Under a toy robot a round turret carries two driven wheels and swivels freely. It is open below. Design the piece that closes it and keeps the axle in.

The datum is where the swivel's axis crosses the wheels' axle, 9 mm above the floor; x runs along the axle.
- The turret's rim lies level with the axle's centre, at a radius of 16. Round it is a fixed skirt with an inner radius of 16.7.
- The axle is 28 mm long and 2 mm across, and thickens to 3 mm from x = -6.8 to 2.4. The turret holds its upper half.
- Wheels of 18 mm turn between 6.8 and 11.5 mm on each side.
- A crown gear with a radius of 6.2 turns between x = 2.4 and 6.8.
- Two 2.3 mm tapping screws enter the turret at x = -1, 10.3 mm before and behind the axle.
- Keep at least 1 mm off the floor. Keep hair and fluff off the gear.
- 100,000 a year.

The cover carries little: the floor pushes the axle up into the turret, and the cover only holds it when the toy is lifted. So a plain disc of moulded ABS, 2.6 mm thick, is enough. Its radius of 16 matches the turret and clears the skirt by 0.7 mm.

A half-round groove across the upper face, 2.1 mm wide, closes the bearings from below, and widens to 3.4 for the thick part of the axle. Two windows let the wheels through, with 0.4 mm round the tread.

The crown gear reaches 6.2 mm below the axle, well past the disc. A bulge with a 1.1 mm wall wraps it with 0.3 mm of clearance, and ends 1.4 mm above the floor. Below the disc it is open only toward the wheel beside it. Two clearance holes of 2.6 mm take the screws, whose heads stay higher than the bulge.

CAD program (build123d, mm):

```python
"""Turret cover. z = 0 is the floor; the axle's centre, the brief's datum, lies at z = 9."""

import math
from build123d import *

DRAFT = 1.0
PLAY = 0.2  # all round the axle's thick part, which doesn't bear
CLEAR_D = 2.6
FOOT_MODULE, AXLE_CROWN_TEETH = 0.6, 17  # the crown gear's module and number of teeth
SHAFT_D = 2
SHAFT_PLAY = 0.1
CROWN_ROLLING = (0.98, 1.06, 1.13, 1.19)
WHEEL_D = 18
WHEEL_X = (6.8, 10.8)
WHEEL_HUB_X, AXLE_FLOAT = 11.5, {1: 0.06, -1: 0.4}  # play at the hubs' outer faces: the left one takes the crown gear's thrust, the right one runs free
TURRET_R = 16
TURRET_COVER_T = 2.6
CROWN_WELL_WALL = 1.1
TURRET_SCREWS = [(-1, 10.3), (-1, -10.3)]
AXLE_L = 28
AXLE_BODY_D = 3
CUT = Mode.SUBTRACT
X = Vector(1, 0, 0)
Z = Vector(0, 0, 1)
LEFT = 1
RIGHT = -1


def slope(degrees):
    return math.tan(math.radians(degrees))


def oblong(u0, u1, v0, v1, radius=0):
    return [(u0, v0, radius), (u1, v0, radius), (u1, v1, radius), (u0, v1, radius)]


def outline(points, grow=0.0, fixed=lambda a, b: False):
    """The closed wire through the corners, its sides moved outward by grow, except those that are fixed."""
    corners = [Vector(p[0], p[1]) for p in points]
    pairs = list(zip(corners, corners[1:] + corners[:1]))
    turn = math.copysign(1, sum(a.cross(b).Z for a, b in pairs))
    sides = [((b - a).normalized(), 0 if fixed(a, b) else grow) for a, b in pairs]
    runs = []
    for k, corner in enumerate(corners):
        (a, by_a), (b, by_b) = sides[k - 1], sides[k]
        sine = a.cross(b).Z
        corner = corner + (a.cross(Z) * by_a * turn if abs(sine) < 1e-9 else (a * by_b - b * by_a) * (turn / sine))
        radius = points[k][2] if len(points[k]) > 2 else 0
        if not radius:
            runs.append([corner])
            continue
        radius, half = max(radius + math.copysign(1, sine) * turn * grow, 0.2), math.acos(a.dot(b)) / 2
        reach = radius * math.tan(half)
        runs.append([corner - a * reach, corner + (b - a).normalized() * radius * (1 / math.cos(half) - 1), corner + b * reach])
    edges = []
    for run, following in zip(runs, runs[1:] + runs[:1]):
        edges += [Edge.make_three_point_arc(*run)] if len(run) > 1 else []
        edges += [Edge.make_line(run[-1], following[0])] if (following[0] - run[-1]).length > 1e-6 else []
    return Wire(edges)


def prism(plane, points, start, end, grow=0.0, draft=0.0):
    """The outline extruded along the plane's normal; with draft it narrows from start to end."""
    first = plane.offset(start) * outline(points, grow)
    if not draft:
        return Solid.extrude(Face(first), plane.z_dir * (end - start))
    return Solid.make_loft([first, plane.offset(end) * outline(points, grow - abs(end - start) * slope(draft))], ruled=True)


def side_prism(points, x0=-70, x1=70, **more):
    return prism(Plane.YZ, points, x0, x1, **more)


def plan_prism(points, z0, z1, **more):
    return prism(Plane.XY, points, z0, z1, **more)


def peg(at, way, d, length, draft=0.0):
    """A round peg or hole; with draft it narrows from at onward."""
    plane = Plane(at, z_dir=way)
    return Solid.make_cone(d / 2, d / 2 - length * slope(draft), length, plane) if draft else Solid.make_cylinder(d / 2, length, plane)


def slot(a, b, width):
    """The corners of a round-ended slot from a to b."""
    a, b = Vector(a), Vector(b)
    along = (b - a).normalized() * width / 2
    across = along.cross(Z)
    return [(p.X, p.Y, width / 2) for p in (a - along + across, b + along + across, b + along - across, a - along - across)]


def crown_radius(teeth, module):
    return CROWN_ROLLING[-1] * module * teeth / 2 + 0.15


def axle_groove(lift=0.0):
    """The axle's ends run free: the wheels' hubs place it."""
    wide, z, end = SHAFT_D + SHAFT_PLAY, WHEEL_D / 2, AXLE_L / 2 + 0.4
    groove = [peg((-end, 0, z), X, wide, 2 * end)]
    return groove + [side_prism(slot((0, z), (0, z + lift), wide), 0, -end)] if lift else groove + [peg((-WHEEL_X[0], 0, z), X, AXLE_BODY_D + 2 * PLAY, WHEEL_X[0] + 3)]


def crown_well(inset):
    """The cover's bulge under the crown gear."""
    z = WHEEL_D / 2
    room = plan_prism(oblong(1 + inset, WHEEL_X[0] - 0.4 + inset, -9, 9), z, 0, draft=DRAFT)
    return room & peg((0, 0, z), X, 2 * (crown_radius(AXLE_CROWN_TEETH, FOOT_MODULE) + CROWN_WELL_WALL + 0.3 - inset), 10)


def wheel_windows():
    half = WHEEL_D / 2 + 0.4
    return [plan_prism(oblong(side * (WHEEL_X[0] - 0.4), side * (WHEEL_HUB_X + AXLE_FLOAT[side] + 0.15), -half, half, 0.6), 0, 10) for side in (LEFT, RIGHT)]


z = WHEEL_D / 2
with BuildPart() as cover:
    add(peg((0, 0, z), -Z, 2 * TURRET_R, TURRET_COVER_T, DRAFT))
    add(crown_well(0))
    add(crown_well(CROWN_WELL_WALL), mode=CUT)
    add(wheel_windows(), mode=CUT)
    add(axle_groove(), mode=CUT)
    add([peg((x, y, 0), Z, CLEAR_D, 10) for x, y in TURRET_SCREWS], mode=CUT)

result = cover.part
```
